This is the lid of our delivery robot's cargo body. People put parcels, keys and cups on it, up to 10 kg, and those must stay on when the robot brakes.

It lies on a flat aluminium roof sheet. From the middle of that sheet:
- four openings in it, 150 mm across and 180 along, centred at ±93 and ±108 mm;
- four M4 threads at ±215 mm across and ±185 mm along, for button-head screws from above;
- the body's outer wall below is 550 × 505 mm with 75 mm corners. Its upper edge ends 0.8 mm under the roof's top face, and the lid should continue it flush.

The robot is wiped daily and works between 5 and 35 °C. We need 200 lids a year, and there is no money for a large injection mould.

At 200 a year a part of 550 × 505 mm suits thermoforming: one sheet of white ABS over one simple tool. The process wants draft and round edges, so the outside leans in by 1.5°, the recess by 3°, and the edges have 8 mm radii.

Loose things are kept on by a recess 25 mm deep inside a rim 33 mm wide. The recess floor, 2.8 mm thick, lies directly on the roof sheet, which carries the 10 kg; the plastic only has to span the sheet's openings. The outer sides drop 27.8 mm to the roof's level and leave a 0.8 mm seam above the body's wall.

Four M4 screws go through 5 mm holes. Over 430 mm, ABS grows by about 0.7 mm in 20 °C, or 0.35 mm at each end, and the holes give 0.5 mm each way.

CAD program (build123d, mm):

```python
"""Top tray."""

import math
from build123d import *

WIDTH = 550
HEIGHT = 1100
SIDES = (-1, 1)  # the robot's right, then its left
CORNERS = [(sx, sy) for sy in SIDES for sx in SIDES]  # the front pair first
FORMED_WALL, DRAWN_WALL = 2.8, 2.6  # the short, steep sides of a shallow tray come out thinner
COVER_HOLE = 5
BODY_D = 505
BODY_CORNER = 75
RIM_W, RIM_EDGE, RIM_DRAFT, RECESS, RECESS_DRAFT = 33, 8, 1.5, 25, 3
ROOF_Z = HEIGHT - RECESS - FORMED_WALL  # the top tray meets the shell in a seam here
TOP_SCREWS = [(sx * 215, sy * 185) for sx, sy in CORNERS]


def tan(degrees):
    return math.tan(math.radians(degrees))


def drafted(width, length, corner, height, draft, edge, inset=0, below=0):
    """A rounded block on z = 0 that leans in by draft, with a round top edge. inset gives the room inside a wall, and below carries it on downward."""
    out = below * tan(draft) - inset
    with BuildPart() as block:
        with BuildSketch(Plane.XY.offset(-below)):
            RectangleRounded(width + 2 * out, length + 2 * out, corner + out)
        extrude(amount=height - inset + below, taper=draft)
        fillet(block.edges().group_by(Axis.Z)[-1], edge - inset)
    return block.part


def top_tray_form(inset=0, below=0):
    height = HEIGHT - ROOF_Z
    with BuildPart() as form:
        add(drafted(WIDTH, BODY_D, BODY_CORNER, height, RIM_DRAFT, RIM_EDGE, inset, below))
        with Locations(Pos(0, 0, height) * Rot(180, 0, 0)):
            add(drafted(WIDTH - 2 * RIM_W, BODY_D - 2 * RIM_W, BODY_CORNER - RIM_W, RECESS, RECESS_DRAFT, RIM_EDGE, -inset), mode=Mode.SUBTRACT)
        fillet(form.faces().sort_by(Axis.Z)[-1].inner_wires()[0].edges(), RIM_EDGE - inset)
    return form.part


with BuildPart() as tray:
    add(top_tray_form())
    with Locations((0, 0, DRAWN_WALL - FORMED_WALL)):
        add(top_tray_form(DRAWN_WALL, 1), mode=Mode.SUBTRACT)
    with Locations(*TOP_SCREWS):
        Hole(COVER_HOLE / 2)

result = tray.part
```
